Closing a box's lid from above, this panel sits on a frame 291 x 88 mm outside and 267 x 64 mm inside, and gives the fingers an edge to lift; it may take up 340 x 115 mm and rise 20 mm above the frame. From the centre of the frame's upper face, an ink bottle's cap, 30 mm across, stands at x = 101.5 mm and reaches 1 mm above that face, with 2 mm of sideways play; strips along the long walls end 1 mm below the face. The lid swings about an axis 45.75 mm behind the centre and 19.8 mm below the face, a hand may lean on the panel with 50 N, the rooms are dry, with wood at 6 to 9% moisture, and 2,000 are needed a year.

Teak suits a wide panel because it moves little. It is routed from board with the grain lengthwise, first face up, then turned over.

The outline is 305 x 102 mm, so a 7 mm overhang gives the fingers their edge. The board is 7 mm thick at the border: a 6 mm quarter-round above and 1 mm of easing below use it up exactly. Inside a 10 mm border, a field rises by 1.5 mm. Below, a step of 266.4 x 63.4 x 1 mm drops into the frame and locates it, and just reaches the strips.

A hollow 40 mm across and 4 mm deep clears the cap by 2 mm above and by 3 mm at the side after its play; the swing uses about 0.6 mm of that.

The hollow leaves 5.5 mm of wood. With 50 N at mid-span, a strip 40 mm wide would see 50 x 64/4 / (40 x 5.5²/6) = 4 MPa across the grain. The wood beside it helps, but this place needs a load test.

The model, in OpenSCAD:

```openscad
// Top.

$fn = 96;

LENGTH = 305;
WIDTH = 102;
OVERHANG = 7;
WALL = 12;
TOP_H = 7;
TONGUE = 1;  // the rebated panels reach so far in between the walls
TONGUE_PLAY = 0.3;
EDGE_R = 6;
UNDER_R = 1;
CORNER_R = 3;
BORDER = 10;
STEP = 1.5;
BODY_L = LENGTH - 2 * OVERHANG;
BODY_W = WIDTH - 2 * OVERHANG;
INSIDE_L = BODY_L - 2 * WALL;
INSIDE_W = BODY_W - 2 * WALL;
TONGUE_L = INSIDE_L - 2 * TONGUE_PLAY;
TONGUE_W = INSIDE_W - 2 * TONGUE_PLAY;
FIELD_L = LENGTH - 2 * BORDER;
FIELD_W = WIDTH - 2 * BORDER;
INSERT_PLAY = 0.75;
INSERT_W = INSIDE_W - 2 * INSERT_PLAY;
INKWELL_X = (INSIDE_L - INSERT_W) / 2 - INSERT_PLAY;
CAP_D = 40;
CAP_DEPTH = 4;
eps = 0.01;

// Section across the board with quarter-round upper edges, open-ended below
module moulding_profile(width, height) {
    hull() {
        translate([-width / 2, -EDGE_R])
            square([width, height]);
        for (side = [-1, 1])
            translate([side * (width / 2 - EDGE_R), height - EDGE_R])
                circle(r = EDGE_R);
    }
}

module moulding(height) {
    intersection() {
        rotate([90, 0, 0])
            linear_extrude(WIDTH + 2 * eps, center = true)
                moulding_profile(LENGTH, height);
        rotate([90, 0, 90])
            linear_extrude(LENGTH + 2 * eps, center = true)
                moulding_profile(WIDTH, height);
    }
}

// A round corner post with an eased lower edge
module corner_post(height) {
    rotate_extrude()
        hull() {
            square([CORNER_R - UNDER_R, height]);
            translate([0, UNDER_R])
                square([CORNER_R, height - UNDER_R]);
            translate([CORNER_R - UNDER_R, UNDER_R])
                circle(r = UNDER_R);
        }
}

// A board with a quarter-round edge, blunt corners and an eased lower edge.
module moulded_panel(height) {
    intersection() {
        hull()
            for (x = [-1, 1], y = [-1, 1])
                translate([x * (LENGTH / 2 - CORNER_R), y * (WIDTH / 2 - CORNER_R), 0])
                    corner_post(height);
        moulding(height);
    }
}

// The board is glued up from strips and is drawn as one
module field() {
    translate([-FIELD_L / 2, -FIELD_W / 2, TOP_H - eps])
        cube([FIELD_L, FIELD_W, STEP + eps]);
}

module tongue() {
    translate([-TONGUE_L / 2, -TONGUE_W / 2, -TONGUE])
        cube([TONGUE_L, TONGUE_W, TONGUE + eps]);
}

difference() {
    union() {
        moulded_panel(TOP_H);
        field();
        tongue();
    }
    translate([INKWELL_X, 0, -TONGUE - eps])
        cylinder(d = CAP_D, h = CAP_DEPTH + eps);
}
```
